The feedback lead of a servo motor enters the encoder cover from above, under a small hood. The lead has to run forward, but another hood stands in its way.

Origin: the cover's top land, midway between two M2.5 tapped holes at y ±9; x points rearward.

- Other hood: 24 mm wide, its rear at x −15.7.
- Lead: 6.5 mm jacket, with a crimped ring 7.3 mm across and 2.5 mm long; pull 50 N.
- Wire slot in the cover: 8.6 mm across by 4.2 mm, centred at x −1.4. A bush lines it; the bush's shoulder is 11.8 by 7.4 mm, 0.95 mm thick, and must be held 1.2 mm above the land on a flat gasket.
- Land: about 25 mm wide, ending at x 4.8.
- Height limit 20 mm.
- Resin fills the inside, poured upside down.
- About 100 °C; 20,000 needed yearly.

A lead leaving straight ahead would hit the other hood. I slant the front corners and let the lead out through one cheek, about 55° from straight ahead, so that it passes beside the obstacle and then bends forward.

PBT-GF30 stands the heat and moulds in one piece. The part lies askew in the mould, so that one slide can draw the lead's bore and its 8.2 mm nozzle straight out of the mould's side.

With the lead's axis 5.5 mm up, the hood is only 10.2 mm high. A cradle for the ring cuts into the 2.2 mm roof and leaves about 0.95 mm there. The ring bears on the cheek, which takes the 50 N.

Underneath, a recess 1.2 mm deep sets the gasket's squeezed height, and a step above it holds the bush's shoulder. A thin skirt and the two screw pads stand on the metal, so the screws clamp solid plastic and not rubber.

CAD program (build123d, mm):

```python
"""Encoder hood."""

from math import radians, tan
from build123d import *

DRAFT = 1
GATE_W, GATE_ROOM = 2, 0.6  # a moulding's edge gate, and the room for its stub, which stands 0.5 proud at most
PAN_HOLE = 2.9
HOOD_W, HOOD_WALL, HOOD_DRAFT, HOOD_EDGE, HOOD_SCREW_Y, HOOD_PAD, POCKET_W = 24, 2.2, 2, 0.9, 9, 4, 5.8
GASKET_FITTED = 1.2
SKIRT = 0.9
HOOD_BOSS = 8
SEAT_FROM = -3.2
HOLLOW_NECK = 6.2
RECESS_NECK = 8.3
FEEDBACK_AT, FEEDBACK_H, FEEDBACK_CABLE, FEEDBACK_CABLE_Z = 71.3, 10.2, 6.5, 5.5
FEEDBACK_PLAN = [(-11.8, 6), (-3.4, HOOD_W / 2), (3.4, HOOD_W / 2), (4.8, 10)]
FEEDBACK_SLOPE = (2.6, 5.9)
NOZZLE_D, NOZZLE_L = 8.2, 1.8
LEAD_SLOT = (8.6, 4.2)
FEEDBACK_SLOT_AT = 69.9
BUSH_WALL = 0.95
BUSH_LIP = 1.6
BUSH_PLAY = 0.1
FEEDBACK_CRIMP = 7.3
BUSH_X = FEEDBACK_SLOT_AT - FEEDBACK_AT
BUSH_RIM = LEAD_SLOT[1] / 2 + BUSH_LIP
JACKET_IN = HOOD_WALL + 5.2  # behind a hood's face


def lean(length, angle):
    return length * tan(radians(angle))


CHEEK = Vector(FEEDBACK_PLAN[1]) - Vector(FEEDBACK_PLAN[0])
FEEDBACK_EXIT = Plane(Vector(*FEEDBACK_PLAN[0], FEEDBACK_CABLE_Z) + CHEEK * 0.36, x_dir=(0, 0, 1), z_dir=(-CHEEK.Y, CHEEK.X, 0))


def half_section(points, to_r=None):
    """A sketch to revolve about z; to_r closes an open contour at that radius."""
    ends = [] if to_r is None else [(to_r, points[-1][1]), (to_r, points[0][1])]
    with BuildSketch(Plane.XZ) as section:
        Polygon(*points, *ends, align=None)
    return section.sketch


def tapered(outline, amount, angle):
    """An outline drawn up along z with draft."""
    with BuildPart() as prism:
        extrude(outline, amount, dir=(0, 0, 1))
        draft(prism.faces().filter_by(Axis.Z, reverse=True), Plane.XY.offset(outline.center().Z), angle)
    return prism.part


def level(edges, z):
    return edges.filter_by(lambda e: all(abs((e @ t).Z - z) < 0.001 for t in (0, 0.5, 1)))


def hood_plan(plan, inset=0):
    with BuildSketch() as outline:
        Polygon(*[(x, -y) for x, y in plan], *plan[::-1], align=None)
        if inset:
            offset(amount=-inset, kind=Kind.INTERSECTION)
    return outline.sketch


def hood_form(plan, high, slope, inset=0):
    """A hood's outside with its sloping back or, inset by the wall, its hollow."""
    back, knee = slope
    facing = Vector(high - knee, 0, back).normalized()
    with BuildPart() as form:
        extrude(hood_plan(plan, inset), high - inset, taper=HOOD_DRAFT)
        split(bisect_by=Plane(Vector(plan[-1][0] - back, 0, high) - facing * inset, z_dir=facing), keep=Keep.BOTTOM)
        fillet(form.edges().filter_by(lambda e: e.center().Z > 0.1), 0.4 if inset else HOOD_EDGE)
    return form.part


def screw_pockets(z, wide):
    """A notch round each hood screw, open to the side."""
    with BuildSketch(Plane.XY.offset(z)) as notches:
        with GridLocations(0, 2 * (HOOD_SCREW_Y + 3), 1, 2):
            SlotCenterToCenter(6, wide, rotation=90)
    return notches.sketch


def screw_seats(x, neck, z=0):
    """The two rear corners of a hood, behind x and outside the neck."""
    with BuildSketch(Plane.XY.offset(z)) as corners:
        with Locations((x, 0)):
            with GridLocations(0, 2 * neck + HOOD_W, 1, 2):
                RectangleRounded(HOOD_W, HOOD_W, 1.2, align=(Align.MIN, Align.CENTER))
    return corners.sketch


def slot_outline(x=0, wider=0):
    with BuildSketch() as slot:
        with Locations((x, 0)):
            SlotOverall(*(size + 2 * wider for size in LEAD_SLOT), rotation=90)
    return slot.sketch


def gasket_outline(plan, play, neck):
    with BuildSketch() as outline:
        add(hood_plan(plan, SKIRT + play + 0.5))
        add(screw_seats(SEAT_FROM - play - 0.5, neck - 0.5), mode=Mode.SUBTRACT)
        offset(amount=0.5)
    return outline.sketch


def hood_hollow(plan, high, slope):
    with BuildPart() as hollow:
        add(hood_form(plan, high, slope, HOOD_WALL))
        for bosses in (screw_pockets(high, HOOD_BOSS + 2 * lean(high, DRAFT)), screw_seats(0, HOLLOW_NECK - lean(high, DRAFT), high)):
            extrude(bosses, high + 1, dir=(0, 0, -1), taper=DRAFT, mode=Mode.SUBTRACT)
    return hollow.part


def hood(plan, high, slope, exit_plane, mouth, cable, seat, gate_x):
    with BuildPart() as shell:
        add(hood_form(plan, high, slope))
        revolve(exit_plane * mouth, Axis(exit_plane.origin, exit_plane.z_dir))
        add(hood_hollow(plan, high, slope), mode=Mode.SUBTRACT)
        # the gasket's recess and the seat of the shoulder that squeezes it; skirt and screw pads stand on the metal
        extrude(gasket_outline(plan, 0, RECESS_NECK), GASKET_FITTED, dir=(0, 0, 1), mode=Mode.SUBTRACT)
        extrude(seat, GASKET_FITTED + BUSH_WALL, mode=Mode.SUBTRACT)
        # a notch in the rear wall clears the stub of that shoulder's gate
        with BuildSketch():
            with Locations((gate_x + GATE_ROOM, 0)):
                RectangleRounded(HOOD_WALL, GATE_W + 2 * GATE_ROOM, 0.3, align=(Align.MAX, Align.CENTER))
        extrude(amount=GASKET_FITTED + BUSH_WALL + GATE_ROOM, mode=Mode.SUBTRACT)
        extrude(screw_pockets(high + 1, POCKET_W + 0.3), high + 1 - HOOD_PAD, dir=(0, 0, -1), taper=DRAFT, mode=Mode.SUBTRACT)
        with Locations((0, -HOOD_SCREW_Y), (0, HOOD_SCREW_Y)):
            Cone(PAN_HOLE / 2 + 0.05, PAN_HOLE / 2, HOOD_PAD, align=(Align.CENTER, Align.CENTER, Align.MIN), mode=Mode.SUBTRACT)
        with BuildSketch(exit_plane.offset(-HOOD_WALL - 0.4)):
            Circle(cable / 2)
        extrude(amount=6, mode=Mode.SUBTRACT)
    return shell.part


def feedback_cradle():
    """Room in the encoder hood for the jacket's end and its crimp ring, open below."""
    r, long = FEEDBACK_CRIMP / 2 + 0.1, JACKET_IN - HOOD_WALL + 0.5
    middle = FEEDBACK_EXIT.offset(-HOOD_WALL - 0.1 - long / 2).origin
    with BuildPart() as cradle:
        with BuildSketch(Plane((middle.X, middle.Y, FEEDBACK_CABLE_Z + r), x_dir=FEEDBACK_EXIT.z_dir)) as plan:
            Rectangle(long - 0.1, 2 * r - 0.04)
        add(tapered(plan.sketch, -FEEDBACK_CABLE_Z - r, DRAFT * 0.6), mode=Mode.REPLACE)
        fillet(level(cradle.edges(), FEEDBACK_CABLE_Z + r).sort_by(SortBy.LENGTH)[:2], r - 0.1)
    return cradle.part


nozzle = half_section([(NOZZLE_D / 2, -1), (NOZZLE_D / 2 - 0.1, NOZZLE_L)], 0)
seat = slot_outline(BUSH_X, BUSH_LIP + 2 * BUSH_PLAY)
with BuildPart() as shell:
    add(hood(FEEDBACK_PLAN, FEEDBACK_H, FEEDBACK_SLOPE, FEEDBACK_EXIT, nozzle, FEEDBACK_CABLE, seat, BUSH_X + BUSH_RIM))
    add(feedback_cradle(), mode=Mode.SUBTRACT)

result = shell.part
```
